The far end of a mains ceiling track needs closing, so that nobody can touch the cut live ends and nothing slides out. Take the track's end, centre plane and underside as datums. The track is 34 mm wide and 20 mm high, and its sides lean in by 4 degrees above 12.5 mm. Its slot is 14 mm wide, inner ribs have their tops at 12.2 mm, and the back is solid from 18.8 to 20 mm, with a 4.5 mm hole 35 mm in from the end. Two copper strips lie 12.4 to 13.2 mm either side of centre, behind openings from 4.9 to 7.9 mm high. They must be kept 4 mm inside the track, and their plastic liners must not creep out. An assembler fits 100,000 a year by hand, and a casual tug must not pull one off.

One moulding in flame-retardant PC-ABS does it all, without a screw. A 6 mm flange covers the section and stops the liners. It is cored from above to walls of about 1.7 mm. Above 12.5 mm the flange leans in on all four sides, so its walls thin to 1.2 mm at the top, and its inner face stands 0.5 mm off the track there.

A hollow spine, 13.6 mm wide at its top, fills the slot for 16.5 mm. A deck above it slides between the ribs and the back. Two pegs, 1.6 mm high, pass through the liners' openings and reach 4.7 mm in. They overlap the copper by 0.55 mm with the cap centred, and by 0.25 mm with the spine pushed 0.3 mm aside in the slot. Windows in the deck above the pegs let the mould open without a slide.

Pegs that reached only 4 mm in would not always keep the copper 4 mm inside. The catch has 0.35 mm of play in its hole. If the cap also skews about the catch until its spine meets the slot's side, one peg comes out another 0.11 mm and moves 0.27 mm aside, where the copper meets its bevelled end 0.12 mm further out. So the copper could come to 4 - 0.35 - 0.11 - 0.12 = 3.4 mm from the track's end. At 4.7 mm the pegs keep it 4.7 - 0.58 = 4.1 mm inside.

A tongue of 12 x 1.6 mm carries a 3.8 mm catch for the hole in the back. The catch must dip 0.8 mm to enter. Over 17 mm of free length that strains the tongue by 1.5 x 1.6 x 0.8 / 17² = 0.7%, which PC-ABS takes. The tongue lies 0.3 mm under the back, so a pull cannot bend it far.

CAD program (FreeCAD, mm):

```python
"""End cap."""

import FreeCAD as App
import Part
from FreeCAD import Vector
from math import radians, tan

WALL, DRAFT = 1.6, 0.5  # mouldings
RAIL_W = 34
RAIL_H = 20
RAIL_WALL = 1.2
SLOT, LIP = 14, 1.6
BAND, LEAN = 12.5, 4  # above BAND the sides lean in by LEAN degrees
RIB = (11.2, 12.2)
BEAD_Y = 10.1
CEILING_D = 4.5
CATCH_X = 35  # hole for the end cap's catch
STUD_H = 4
BUS_BACK = 4.7  # the stops' reach into the rail; keeps the copper 4 mm inside, for creepage, even with the cap loose and askew
BUS_T = 0.8
BUS_Y, BUS_Z = 12.4, (LIP + RIB[0]) / 2
BUS_PLAY = 0.25
CAP_L, CAP_FILL = 6, 16.5
SPINE_W = SLOT - 0.5
NOSE_W, NOSE_LEAD, NOSE_TOP = 30.4, 1.5, RAIL_H - RAIL_WALL - 0.3
TONGUE = (12, WALL)  # width and thickness of the cap's sprung tongue
STRIP_T = 2
DECK = RAIL_H - STUD_H - STRIP_T
CONTACT_TOP = BUS_Z + 0.7
BUS_STOP_Y = BUS_Y + BUS_T - BUS_PLAY
CAP_STOP_W = 3


def outline(length, width, centre, radii=(0, 0)):
    """A rectangle; radii are those of its corners at -X and at +X."""
    back, front = radii
    corners = [(1, 1, front), (-1, 1, back), (-1, -1, back), (1, -1, front)]
    arcs, starts, ends = [], [], []
    for i, (x, y, r) in enumerate(corners):
        middle = centre + Vector(x * (length / 2 - r), y * (width / 2 - r), 0)
        points = [middle + Vector(x * r, 0, 0), middle + Vector(0, y * r, 0)]
        if i % 2:
            points.reverse()
        starts.append(points[0])
        ends.append(points[1])
        arcs.append(
            [Part.makeCircle(r, middle, Vector(0, 0, 1), 90 * i, 90 * (i + 1))] if r else []
        )
    edges = []
    for i in range(4):
        edges += arcs[i] + [Part.makeLine(ends[i], starts[(i + 1) % 4])]
    return Part.Wire(edges)


def drafted(length, width, height, taper, centre, radii=(0, 0)):
    """A block that starts at centre and narrows by taper degrees, up or down."""
    inset = abs(height) * tan(radians(taper))
    end = outline(
        length - 2 * inset,
        width - 2 * inset,
        centre + Vector(0, 0, height),
        [r - inset if r else 0 for r in radii],
    )
    return Part.makeLoft([outline(length, width, centre, radii), end], True, True)


def led_in(back, front, width, lead, y, z, height):
    """A block from back to front, with its upright edges at the back chamfered."""
    points = [
        (front, -width / 2),
        (front, width / 2),
        (back + lead, width / 2),
        (back, width / 2 - lead),
        (back, lead - width / 2),
        (back + lead, -width / 2),
    ]
    points = [Vector(px, y + py, z) for px, py in points]
    return Part.Face(Part.makePolygon(points + points[:1])).extrude(Vector(0, 0, height))


def nose(fill, back):
    """Enters the rail: a deck between its ribs and its back, and a hollow spine that fills its slot."""
    reach = fill + NOSE_LEAD
    deck = led_in(-reach, 1, NOSE_W, NOSE_LEAD, 0, BAND, DECK - BAND)
    guides = [  # guide ribs under the rail's back
        drafted(
            reach - 2,
            1.3,
            NOSE_TOP - DECK,
            1,
            Vector(1 - (reach - 2) / 2, side * (NOSE_W / 2 - 1.2), DECK),
        )
        for side in (-1, 1)
    ]
    spine = drafted(
        fill + back, SPINE_W + 0.1, -BAND, DRAFT, Vector((back - fill) / 2, 0, BAND)
    )
    hollow = drafted(
        fill - 2 * WALL,
        SPINE_W - 2 * WALL,
        WALL - DECK,
        DRAFT,
        Vector(-fill / 2, 0, DECK),
        (1, 1),
    )
    return deck.multiFuse(guides + [spine]).cut(hollow)


def bus_stops(width):
    """Two pegs with a lead-in, which enter the liners' ends and hold the copper back."""
    root = WALL - 0.1
    return [
        led_in(
            -BUS_BACK, root, width, 0.4, side * (BUS_STOP_Y - width / 2), CONTACT_TOP - WALL, WALL
        )
        for side in (-1, 1)
    ]


def stop_windows():
    """The room over the copper's stops, up through the nose's deck."""
    length, width = BUS_BACK + 0.8, CAP_STOP_W + 0.6
    spots = [(-BUS_BACK / 2, side * (BUS_STOP_Y - CAP_STOP_W / 2)) for side in (-1, 1)]
    spread = 2 * (RAIL_H - BAND) * tan(radians(DRAFT))
    windows = []
    for x, y in spots:
        lower = drafted(length, width, CONTACT_TOP - BAND, 3, Vector(x, y, BAND))
        upper = drafted(
            length + spread, width + spread, BAND - RAIL_H, DRAFT, Vector(x, y, RAIL_H)
        )
        windows.append(lower.fuse(upper))
    return windows


tip, front = RAIL_H - 0.4, -CAP_FILL - NOSE_LEAD

flange = Vector(CAP_L / 2, 0, BAND)
cap = drafted(CAP_L, RAIL_W, RAIL_H - BAND, LEAN, flange, (0, 1))
cap = cap.fuse(drafted(CAP_L, RAIL_W, -BAND, DRAFT, flange, (0, 1)))
cap = cap.cut(
    drafted(
        CAP_L - 3.4,
        RAIL_W - 3.6,
        WALL - RAIL_H,
        DRAFT,
        Vector(CAP_L / 2, 0, RAIL_H),
        (0.8, 0.8),
    )
)
cap = cap.fuse(nose(CAP_FILL, 1))

skid_h = BAND - RIB[1] - 0.05
skids = [  # skids on the rail's ribs
    Part.makeBox(
        CAP_FILL - 2,
        1.5,
        skid_h,
        Vector(2 - CAP_FILL, side * (BEAD_Y + 2) - 0.75, BAND - skid_h),
    )
    for side in (-1, 1)
]
cap = cap.multiFuse(skids)
for window in stop_windows():
    cap = cap.cut(window)
cap = cap.multiFuse(bus_stops(CAP_STOP_W))

# wall that carries the tongue
wall_back, wall_y = front + 2.6, NOSE_W / 2 - NOSE_LEAD - 0.2
arm_end, arm_y = front + 1 + CAP_FILL + NOSE_LEAD, SPINE_W / 2 - WALL / 2
wall_h = NOSE_TOP - DECK
wall = drafted(
    arm_end - front, 2 * wall_y, wall_h, 1, Vector((front + arm_end) / 2, 0, DECK)
)
# the gaps beside and between its arms widen upwards, from corners that are all but sharp
gap_l, gap_x = arm_end + 1 - wall_back, (arm_end + 1 + wall_back) / 2
inner, outer = arm_y - 0.65, arm_y + 0.65
for y0, y1 in [(-wall_y - 1, -outer), (-inner, inner), (outer, wall_y + 1)]:
    wall = wall.cut(
        drafted(gap_l, y1 - y0, wall_h, -1, Vector(gap_x, (y0 + y1) / 2, DECK), (0.001, 0.001))
    )
cap = cap.fuse(wall)

# sprung tongue, close under the rail's back so that a pull doesn't bend it
tongue_l = CATCH_X - CAP_FILL + 3
tongue = outline(tongue_l, TONGUE[0], Vector(-CAP_FILL - tongue_l / 2, 0, NOSE_TOP), (1, 1))
cap = cap.fuse(Part.Face(tongue).extrude(Vector(0, 0, -TONGUE[1])))

# its catch clicks into the rail's back
catch_r, catch_h = CEILING_D / 2 - 0.35, tip - NOSE_TOP
cap = cap.fuse(
    Part.makeCone(
        catch_r,
        catch_r - catch_h * tan(radians(DRAFT)),
        catch_h,
        Vector(-CATCH_X, 0, NOSE_TOP),
    )
)
lead_in = Part.makeBox(6.6, 6, 3, Vector(-3.3, -3, 0))  # lead-in
lead_in.Placement = App.Placement(
    Vector(1.2 - CATCH_X, 0, tip), App.Rotation(Vector(0, 1, 0), -19)
).multiply(lead_in.Placement)

result = cap.cut(lead_in).removeSplitter()
Part.show(result)
```
